Needed: the hand lever of a small motorcycle's clutch, 100,000 a year, used outdoors. Datum: pivot axis; x along the cable, away from the hand; y toward the bar.

- Pivot: 9.95 mm shank in a 6.5 mm fork, whose floor comes within 8 mm of the axis. The cheeks fill a 7.8 mm radius and reach from there to (7, −14).
- Wire: up to 2 mm, leaving its guide at y = −29, x = 8 to 20.5; tension 300 N. Barrel nipple 8 or 9 mm across, 8 to 10 long, fitted from below.
- Rest stop: a pad 7 mm from the pivot, 14 to 21 mm toward the cable, turned 5° toward the bar.
- Grip: 32 mm, axis 27 mm from the pivot, 25° to x; the bar ends 158 mm out.
- Draw 16 mm of wire; at most 80 N at the end.
- Take a 300 N squeeze against the grip.
- Ball end of at least 16 mm.

Wire travel and hand force fix the two arms. The nipple sits 28.1 mm from the pivot and draws 18 mm of wire. The ball sits at 133 mm, so the hand needs 300 × 28.1 / 133 = 63 N, and the tip stays inside the bar's end.

The squeeze bends the blade between pivot and ball. With 300 N placed 89 mm out, a section 6.3 mm wide and 13 mm deep sees about 125 MPa. That needs A356 in the T6 state, at 165 MPa yield. Gravity casting with risers feeds the solid 16.5 mm ball and 11 mm head.

The tongue is milled to 6.3 mm for 0.2 mm of clearance, and its 10 mm bore is chamfered to lead the bolt in. The nipple's socket is 9.3 mm across. A 3 mm slot lets the wire in as far as a sawn channel at mid height, whose walls then hold the nipple in. A pocket beneath lightens the head.

The part in FreeCAD (millimetres):

```python
"""Lever, drawn 5° farther from the bar than it rests on its stop. On the motorcycle, -z is up."""

import FreeCAD as App
import Part
from FreeCAD import Vector
from math import atan2, degrees, radians, sin, sqrt, tan

DRAFT, CORE_DRAFT = 1.5, 3
SMALL_BLEND = 0.6
SLIT = 3  # passes an inner wire of up to 2 mm
STOP_X = 7
FORK_W = 6.5
PIVOT_D = 10
HEAD_T, BLADE_T, TIP_T, TONGUE_T = 11, 13, 10, FORK_W - 0.2
FRONT = [(-124, -47), (-120, -40.9), (-114, -36.6), (-105, -34.7), (-84, -32), (-58, -30.3), (-44, -31.2),
         (-35, -34.3), (-27, -37.2), (-17, -37.4), (-6, -35.8), (STOP_X, -34)]
REAR = [(-128, -38.5), (-123, -35.6), (-115, -32.3), (-96, -27.6), (-73, -24), (-52, -21.9), (-33, -22.1),
        (-21, -20.5), (-14, -17), (-10.2, -12), (-8.2, -5.8)]
HEEL = (STOP_X, -14.8)
SIDE = [(10, HEAD_T / 2, 0), (-38, HEAD_T / 2, 40), (-54, BLADE_T / 2, 40), (-85, BLADE_T / 2, 300), (-130, TIP_T / 2, 0)]
CROWN_FRONT, CROWN_REAR, LEVER_CORNER, LEVER_EDGE = 0.9, 0.5, 1.6, 1.2
BALL_D, BALL_AT, BALL_BLEND = 16.5, (-125.7, -44), 4
POCKET, POCKET_Z = [(-33, -27, 2), (-33, -31, 2), (-14, -35.4, 3), (-14.5, -20.6, 3)], 1
MARK_D, MARK_H, FLOOR_MARK, FACE_MARK = 4.5, 0.3, (-23.5, -28.6), (-12.2, -30.4)  # ejector pads
SOCKET_D, SOCKET_AT = 9.3, (-4.2, -27.8)  # for a barrel nipple 8 or 9 mm across and 8 to 10 long
SOCKET_Z = -4.6  # brings the longest nipple's wire down to the channel
CAST_FLOOR = 3  # under the socket, before it is drilled
SAW_D, SAW_AT = 40, (14, -34.5)  # the arc of the wire channel's floor
TONGUE = [(-7.3, 0, 0), (-8.3, -10, 1.5), (6.5, -18.5, 1.5), (6.5, 0, 0)]
LEVER_STOCK = 1  # in the socket, and on the tongue's faces, which are milled down to the head's shoulder
SHOULDER_ANGLE = degrees(atan2(REAR[-1][1] - HEEL[1], HEEL[0] - REAR[-1][0]))
SHOULDER = App.Placement(Vector(*HEEL, 0), App.Rotation(Vector(0, 0, 1), -SHOULDER_ANGLE))
EYE_R, LEAD_IN = 7.5, 0.3  # the tongue's round end, and the chamfer that leads the bolt into it


def round_corner(before, corner, after, radius, inset=0):
    """The start, middle and end of the arc that rounds a corner, drawn in by inset."""
    if not radius:
        return [corner]
    back = (before - corner).normalize()
    onward = (after - corner).normalize()
    half = back.getAngle(onward) / 2
    inward = (back + onward).normalize()
    centre = corner + inward * (radius / sin(half))
    reach = radius / tan(half)
    arc = [corner + back * reach, centre - inward * radius, corner + onward * reach]
    return [centre + (p - centre) * (1 - inset / radius) for p in arc]


def joined(pieces):
    """A closed wire of arcs (start, middle, end) and bare corners, with lines between them."""
    edges = []
    for piece, following in zip(pieces, pieces[1:] + pieces[:1]):
        if len(piece) == 3:
            edges.append(Part.Arc(*piece).toShape())
        if piece[-1].distanceToPoint(following[0]) > 1e-6:
            edges.append(Part.makeLine(piece[-1], following[0]))
    return Part.Wire(edges)


def rounded(corners, inset=0):
    """A wire from its corners (x, y, radius), drawn in by inset."""
    points = [Vector(x, y, 0) for x, y, _ in corners]
    radii = [r for _, _, r in corners]
    neighbours = zip(points[-1:] + points[:-1], points, points[1:] + points[:1], radii)
    return joined([round_corner(before, at, after, r, inset) for before, at, after, r in neighbours])


def rim(faces):
    """The edges round a patch of faces."""
    edges = [e for f in faces for e in f.Edges]
    return [e for e in edges if sum(e.isSame(other) for other in edges) == 1]


def round_end(points, target, radius):
    """A spline cut short, and the arc that rounds its corner with the line from its end to target."""
    curve = Part.BSplineCurve()
    curve.interpolate([Vector(x, y, 0) for x, y in points])
    spline = curve.toShape()
    start, end = curve.FirstParameter, curve.LastParameter
    corner = spline.valueAt(end)
    along = (target - corner).normalize()
    turn = 1 if spline.tangentAt(end).cross(along).z > 0 else -1
    inward = Vector(0, 0, turn * radius)
    from_line = inward.cross(along)

    def centre(u):
        return spline.valueAt(u) + inward.cross(spline.tangentAt(u))

    # the arc's centre lies one radius from the line
    low, high = 0.9 * end, end
    for _ in range(40):
        middle = (low + high) / 2
        if (centre(middle) - corner).dot(from_line) > radius ** 2:
            low = middle
        else:
            high = middle
    c = centre(low)
    side = curve.toShape(start, low)
    arc = Part.Arc(spline.valueAt(low), c + (corner - c).normalize() * radius, c - from_line)
    return side, arc


def lever_plan(crown):
    """The lever's outline: crown is 0 at the parting, and 1 where the sides have drawn in fully."""
    inset = CROWN_REAR * crown
    front = [(x - inset * (x > 0), y + CROWN_FRONT * crown) for x, y in FRONT]
    rear = [(x + inset / 2, y - inset) for x, y in REAR]
    heel = Vector(HEEL[0] - inset, HEEL[1] - inset, 0)
    front_side, front_arc = round_end(front, heel, LEVER_CORNER)
    rear_side, rear_arc = round_end(rear, heel, LEVER_CORNER)
    heel_arc = Part.Arc(*round_corner(front_arc.EndPoint, heel, rear_arc.EndPoint, LEVER_CORNER))
    return Part.Wire([
        front_side,
        front_arc.toShape(),
        Part.makeLine(front_arc.EndPoint, heel_arc.StartPoint),
        heel_arc.toShape(),
        Part.makeLine(heel_arc.EndPoint, rear_arc.EndPoint),
        rear_arc.toShape(),
        rear_side,
        Part.makeLine(Vector(*rear[0], 0), Vector(*front[0], 0)),
    ])


def socket_core():
    """The nipple's socket as cast."""
    depth = HEAD_T + 1 - CAST_FLOOR
    mouth_r = SOCKET_D / 2 - LEVER_STOCK
    floor_r = mouth_r - depth * tan(radians(CORE_DRAFT))
    return Part.makeCone(floor_r, mouth_r, depth, Vector(*SOCKET_AT, HEAD_T / 2 + 1 - depth))


def entry_core():
    """The slot that lets the wire down to its channel."""
    x, y = SOCKET_AT
    floor, top = -SLIT / 2, HEAD_T - SLIT / 2
    narrow = SLIT / 2
    wide = narrow + HEAD_T * tan(radians(CORE_DRAFT))
    profile = Part.makePolygon([
        Vector(x - narrow, y, floor),
        Vector(x + narrow, y, floor),
        Vector(x + wide, y, top),
        Vector(x - wide, y, top),
        Vector(x - narrow, y, floor),
    ])
    return Part.Face(profile).extrude(Vector(0, -HEAD_T, 0))


def eye_blend(root, corner, inset):
    """The arc from the eye to the side of the tongue that runs from root to corner."""
    radius = EYE_R / 2
    along = (corner - root).normalize()
    outward = root - along * root.dot(along)
    across = outward.Length + radius
    outward.normalize()
    centre = outward * across + along * sqrt((EYE_R + radius) ** 2 - across ** 2)
    to_eye = (centre * -1).normalize()
    to_side = outward * -1
    return [centre + d * (radius + inset) for d in (to_eye, (to_eye + to_side).normalize(), to_side)]


def tongue_plan(inset):
    """The tongue's outline with its eye, drawn in by inset."""
    a, b, c, d = [Vector(x, y, 0) for x, y, _ in TONGUE]
    left = eye_blend(a, b, inset)
    right = eye_blend(d, c, inset)
    return joined([
        left,
        round_corner(a, b, c, TONGUE[1][2], inset),
        round_corner(b, c, d, TONGUE[2][2], inset),
        right[::-1],
        [right[0], Vector(0, EYE_R - inset, 0), left[0]],
    ])


def lever_casting():
    height = TONGUE_T / 2 + LEVER_STOCK
    top = tongue_plan(height * tan(radians(DRAFT))).translated(Vector(0, 0, height))
    tongue = Part.makeLoft([tongue_plan(0), top], True, True)
    tongue = tongue.makeFillet(SMALL_BLEND, max(tongue.Faces, key=lambda f: f.CenterOfMass.z).Edges)
    tongue = tongue.fuse(tongue.mirror(Vector(0, 0, 0), Vector(0, 0, 1)))

    # blade and head, with crowned sides and rounded edges
    sections = [lever_plan(abs(k)).translated(Vector(0, 0, k * (BLADE_T + 1) / 2)) for k in (-1, 0, 1)]
    profile = rounded(SIDE + [(x, -z, r) for x, z, r in reversed(SIDE)])
    profile.rotate(Vector(0, 0, 0), Vector(1, 0, 0), 90)
    side = Part.Face(profile).extrude(Vector(0, -60, 0))
    lever = Part.makeLoft(sections, True, False, False, 8).common(side)
    flats = [f for f in lever.Faces if abs(f.CenterOfMass.z) > TIP_T / 2]
    lever = lever.makeFillet(LEVER_EDGE, [e for e in rim(flats) if e.CenterOfMass.x > FRONT[0][0]])
    ball = Part.makeSphere(BALL_D / 2)
    ball.rotate(Vector(0, 0, 0), Vector(0, 0, 1), 200)  # turns the seam away from the blade
    ball.translate(Vector(*BALL_AT, 0))
    lever = lever.fuse(ball)
    neck = [
        e for f in lever.Faces if isinstance(f.Surface, Part.Sphere)
        for e in f.Edges if not e.Degenerated and e.CenterOfMass.x > REAR[0][0]
    ]
    lever = lever.makeFillet(BALL_BLEND, neck).fuse(tongue)

    # lightening pocket, on the side that faces the ground
    inset = (HEAD_T / 2 - POCKET_Z) * tan(radians(2 * CORE_DRAFT))
    floor = rounded(POCKET, inset).translated(Vector(0, 0, POCKET_Z))
    mouth = rounded(POCKET).translated(Vector(0, 0, HEAD_T / 2))
    lever = lever.cut(Part.makeLoft([floor, mouth], True, True))
    walls = [
        f for f in lever.Faces
        if abs(min(v.Z for v in f.Vertexes) - POCKET_Z) < 0.05 and f.CenterOfMass.z > POCKET_Z + 1
    ]
    lever = lever.makeFillet(SMALL_BLEND, rim(walls))  # round the floor and the mouth

    lever = lever.cut(socket_core())
    socket_mouth = min(
        (e for e in lever.Edges if not e.Degenerated),
        key=lambda e: (e.CenterOfMass - Vector(*SOCKET_AT, HEAD_T / 2)).Length,
    )
    lever = lever.makeFillet(LEVER_EDGE + LEVER_STOCK, [socket_mouth]).cut(entry_core())

    # ejector pads
    lever = lever.fuse(Part.makeCone(MARK_D / 2, MARK_D / 2 - MARK_H, MARK_H, Vector(*FLOOR_MARK, POCKET_Z)))
    for at in ((*FACE_MARK, HEAD_T / 2 - MARK_H), (*BALL_AT, BALL_D / 2 - 2 * MARK_H)):
        lever = lever.cut(Part.makeCone(MARK_D / 2 - MARK_H, MARK_D / 2, 2 * MARK_H, Vector(*at)))
    return lever


milled = Part.makeCompound([
    Part.makeBox(6 * EYE_R, 3 * EYE_R, HEAD_T, Vector(-3 * EYE_R, 0, z))
    for z in (TONGUE_T / 2, -TONGUE_T / 2 - HEAD_T)
])
milled.Placement = SHOULDER
pivot = Part.makeCylinder(PIVOT_D / 2, HEAD_T, Vector(0, 0, -HEAD_T / 2))
countersink_r = PIVOT_D / 2 + LEAD_IN
countersink = Part.makeCone(countersink_r, 0, countersink_r, Vector(0, 0, -TONGUE_T / 2))
socket = Part.makeCylinder(SOCKET_D / 2, HEAD_T, Vector(*SOCKET_AT, SOCKET_Z))
saw = Part.makeCylinder(SAW_D / 2, SLIT, Vector(*SAW_AT, -SLIT / 2))

result = (
    lever_casting()
    .cut(milled)
    .cut(pivot)
    .cut(countersink)
    .cut(socket)
    .cut(saw)
    .removeSplitter()
)
Part.show(result)
```
